This piece carries a clamp cylinder and two paper sensors in front of a sliding yoke, on a gripper for booklets. Origin on the yoke's mounting face: x forward from the tool axis, y across (to the right, looking forward with h up), h away from the yoke.

- Yoke: spans x = 10 to 20, with M4 threads at (15.5, ±20).
- Clamp cylinder: its face lies at h = 15, centred on x = 80. Four M4 screws at (70 and 90, ±26) reach 7 mm past it, and 8 mm rods pass at (80, ±12).
- The open jaw fills x = 65 to 105 up to h = 6.
- A fixed disc of 45 mm radius about the tool axis starts at h = 9.
- Sensors bolt on at y = −36, centred on x = 36 and 76, each by two M3 screws 9 mm apart in x, which reach 5 mm into their seat.
- A hose post, M5 with a 7 mm stud, stands at (53, 20).
- The clamp pushes the cylinder away from the yoke with 110 N.
- 2,000 a year.

The fixed disc leaves less than 9 mm beside the yoke, while the jaw needs the space below h = 6 farther out. A flat plate cannot satisfy both, so this one steps up by 7 mm between them. It is milled from 6061-T6 flat bar, one step on each side, then anodised.

Both levels are 8 mm thick. They overlap from x = 48 to 58, which clears the disc by 3 mm and the jaw by 7 mm. The 15 mm overlap also gives the hose post a deep thread.

The weakest section runs through the two countersunk yoke screws: 110 N × 64.5 mm over 576 mm³ gives 12 MPa. Because the yoke is narrow, those screws are prised: 110 × 70 / 5.5 = 1,400 N, or 700 N each, well within an M4's preload.

The plate is 72 mm wide, so its edge forms the sensors' seat, with M3 threads 5.5 mm deep, in holes 6.5 mm deep, for the screws' 5 mm. Threads of 7 mm would be too deep: the hole at x = 71.5 would be drilled 8 mm, to y = −28, which leaves only 0.02 mm to the clamp screw's thread at (70, −26), and the drill's point would break into it. The shorter hole leaves a wall of 1.1 mm beyond the drill's point. Holes of 10 mm clear the rods.

The model, in build123d:

```python
"""Head plate. x and y are the brief's; z runs toward the yoke, whose mounting face lies at z = 157, so h = 157 - z."""

import math
from collections import namedtuple
from build123d import *

PITCH = {2: 0.4, 2.5: 0.45, 3: 0.5, 4: 0.7, 5: 0.8, 6: 1, 8: 1.25, 12: 1, 20: 1.5}  # M12 and M20 are fine threads
CLEAR = {2: 2.2, 2.5: 2.8, 3: 3.4, 4: 4.5, 5: 5.5, 6: 6.6, 8: 9}
YOKE_X = (10, 20)
YOKE_TOP = 157
HEAD_WIDTH, HEAD_THICK, HEAD_STEP, HEAD_END, HEAD_TOP = 72, 8, (48, 58), 100, 142  # stepped up over the jaw
YOKE_SCREWS = (-20, 20)
HEAD_POST = (53, 20)
CLAMP_X = 80
CLAMP_RODS = (-12, 12)
CLAMP_SCREWS = [(CLAMP_X + x, y) for x in (-10, 10) for y in (-26, 26)]
SENSOR_X, SENSOR_SIZE, SENSOR_PITCH = (36, 76), (16, 11, 38), 9
HEAD_ROOT = YOKE_TOP - HEAD_THICK
SENSOR_Y = -(HEAD_WIDTH + SENSOR_SIZE[1]) / 2
Bore = namedtuple("Bore", "place d depth tap ream sink", defaults=(0, 0, 0))  # along the +z of its place; tap, ream: how deep; sink: how wide


def plain(places, d, depth, sink=0):
    return [Bore(p, d, depth, sink=sink) for p in places]


def tapped(places, m, length, through=False):
    return [Bore(p, m, length + (4 if through else 2) * PITCH[m], tap=length + 2.2 * PITCH[m] * through) for p in places]


def core_size(hole):
    """The drill that goes ahead of a tap or a reamer."""
    return round(hole.d - (PITCH[hole.d] if hole.tap else 0.2 if hole.ream else 0), 2)


def drill(holes):
    """Cuts the holes into the part being built."""
    for size in dict.fromkeys(h[1:] for h in holes):
        hole = Bore(None, *size)
        wide, core = hole.tap or hole.ream, core_size(hole) / 2
        mouth = [(hole.sink / 2, 0), (hole.d / 2, (hole.sink - hole.d) / 2)] if hole.sink else [(hole.d / 2, 0)]
        step = [(hole.d / 2, wide), (core, wide)] if wide else []
        cutter = revolve(half_section([(0, 0), *mouth, *step, (core, hole.depth), (0, hole.depth)]), Axis.Z, mode=Mode.PRIVATE)
        with Locations(*[h.place for h in holes if h[1:] == size]):
            add(cutter, mode=Mode.SUBTRACT)


def chamfered(points):
    """(r, z) corners of a profile; a third number chamfers that corner."""
    out = []
    for k, (r, z, *size) in enumerate(points):
        for other in (points[k - 1], points[(k + 1) % len(points)]) if size else (None,):
            part = size[0] / math.dist((r, z), other[:2]) if size else 0
            out.append((r + (other[0] - r) * part, z + (other[1] - z) * part) if size else (r, z))
    return list(dict.fromkeys(out))


def half_section(points, rounds=()):
    """The sketch to revolve about z; rounds: (r, z, radius) of corners to fillet."""
    with BuildSketch(Plane.XZ) as sketch:
        with BuildLine():
            Polyline(chamfered(points), close=True)
        make_face()
        for r, z, radius in rounds:
            fillet(sketch.vertices().sort_by_distance((r, z))[0], radius)
    return sketch.sketch


ALONG_Y = Rot(-90, 0, 0)
SENSORS = [Pos(x, SENSOR_Y, z + HEAD_THICK / 2) for x, z in zip(SENSOR_X, (HEAD_ROOT, HEAD_TOP))]


def head_screws(z):
    return [Pos(sum(YOKE_X) / 2 + 0.5, y, z) for y in YOKE_SCREWS]


def sensor_screws(side, sensors=SENSORS):
    """On the sensors' outer (-1) or inner (1) face."""
    return [place * Pos(k * SENSOR_PITCH / 2, side * SENSOR_SIZE[1] / 2) * ALONG_Y for place in sensors for k in (-1, 1)]


def head_holes():
    """The sensors' threads are short, so that their drill stays clear of a clamp screw's thread."""
    return (tapped([Pos(x, y, HEAD_TOP) for x, y in CLAMP_SCREWS], 4, HEAD_THICK, True) + plain([Pos(CLAMP_X, y, HEAD_TOP) for y in CLAMP_RODS], 10, HEAD_THICK + 0.5)
            + plain(head_screws(HEAD_ROOT), CLEAR[4], HEAD_THICK + 0.5, sink=9) + tapped(sensor_screws(1), 3, 5.5) + tapped([Pos(*HEAD_POST, HEAD_TOP)], 5, 9.5))


under = HEAD_TOP + HEAD_THICK
with BuildPart() as part:
    with BuildSketch(Plane.XZ):
        Polygon((YOKE_X[0], HEAD_ROOT), (HEAD_STEP[0], HEAD_ROOT), (HEAD_STEP[0], HEAD_TOP), (HEAD_END, HEAD_TOP),
                (HEAD_END, under), (HEAD_STEP[1], under), (HEAD_STEP[1], YOKE_TOP), (YOKE_X[0], YOKE_TOP), align=None)
    extrude(amount=HEAD_WIDTH / 2, both=True)
    drill(head_holes())

result = part.part
```
